The drive of a slewing machine stands in a bay that juts from its round pedestal. One cheek closes each side of the bay. Distances are from the pedestal's axis, heights from the floor plate.

- The bay is 220 mm wide inside and ends at 410 mm.
- The pedestal wall, 670 mm inside and 10 mm thick, ends against the cheek's outer face.
- A round deck of 334.9 mm radius rests on the cheek at 423 mm. Past its rim only a tongue between the cheeks continues.
- A lid lies at 510 mm, with an M5 screw at 380 mm.
- The end cover has M5 screws at heights of 35, 255 and 465 mm.
- An M6 earth screw sits at 290 mm, 43 mm up.
- The gear mesh loads the deck with 13 kN sideways at peak.
- 120 a year.

A cheek has to prop the deck, close the cut pedestal wall and give the covers something to screw to. A flat laser-cut plate of 10 mm S235 does all three and welds to the floor plate, deck and wall.

It runs inward to 200 mm from the axis, so it supports the deck over more than 100 mm. That inner part is 423 mm high. At 317 mm, just clear of the deck's rim, it steps up to 510 mm and carries the lid.

Lid and end cover screw straight into the plate's edges, one M5 thread on top and three in the end, each 11 mm deep. In 10 mm plate these leave 2.5 mm of steel on either side, so no welded lugs are needed. The threads are drilled in a jig. Every cheek has the M6 earth hole, though only one is used, so both sides are the same piece.

The model, in CadQuery:

```python
"""Bay cheek."""

import math
import cadquery as cq

SEAT_DEPTH = 3                    # of the seats that are milled into a weldment, to take out its distortion
FLOOR_T = 25
SHELL_R, WALL, SHELL_TOP = 345, 10, 535
DECK_TOP = 475
DECK_T = 30 - SEAT_DEPTH
BAY_W = 220
BAY_END = 410
RIB_R = 200
CONNECTOR_Z = 68
DECK_Z = DECK_TOP - DECK_T
PITCH = {5: 0.8, 6: 1, 8: 1.25, 10: 1.5, 12: 1.75, 16: 2, 20: 2.5}


def drill(body, d, plane, points, depth):
    return body.copyWorkplane(plane).pushPoints(points).hole(d, depth)


def tap(body, m, plane, points, depth):
    """A blind thread over its core hole."""
    body = drill(body, m, plane, points, depth)
    return drill(body, round(m - PITCH[m] + 0.01, 1), plane, points, depth + 3 * PITCH[m])


INNER_R = SHELL_R - WALL
CHEEK_SCREW_X, BAY_SCREW_Z = BAY_END - 30, (60, 280, 490)
EARTH_STUD = (290, CONNECTOR_Z)


def make_bay_cheek():
    """From the bay's open end."""
    step, deck, top = math.ceil(math.sqrt(INNER_R**2 - (BAY_W / 2) ** 2)) - BAY_END, DECK_Z - FLOOR_T, SHELL_TOP - FLOOR_T
    p = (
        cq.Workplane("XZ", origin=(0, WALL / 2, 0))
        .polyline([(RIB_R - BAY_END, 0), (0, 0), (0, top), (step, top), (step, deck), (RIB_R - BAY_END, deck)])
        .close()
        .extrude(WALL)
    )
    p = tap(p, 5, cq.Workplane("XY", origin=(0, 0, top)), [(CHEEK_SCREW_X - BAY_END, 0)], 11)
    p = tap(p, 5, cq.Workplane("YZ"), [(0, z - FLOOR_T) for z in BAY_SCREW_Z], 11)
    stud_x, stud_z = EARTH_STUD
    return drill(p, 6, cq.Workplane("XZ", origin=(0, -WALL / 2, 0)), [(stud_x - BAY_END, stud_z - FLOOR_T)], WALL)  # earth stud


result = make_bay_cheek()
```
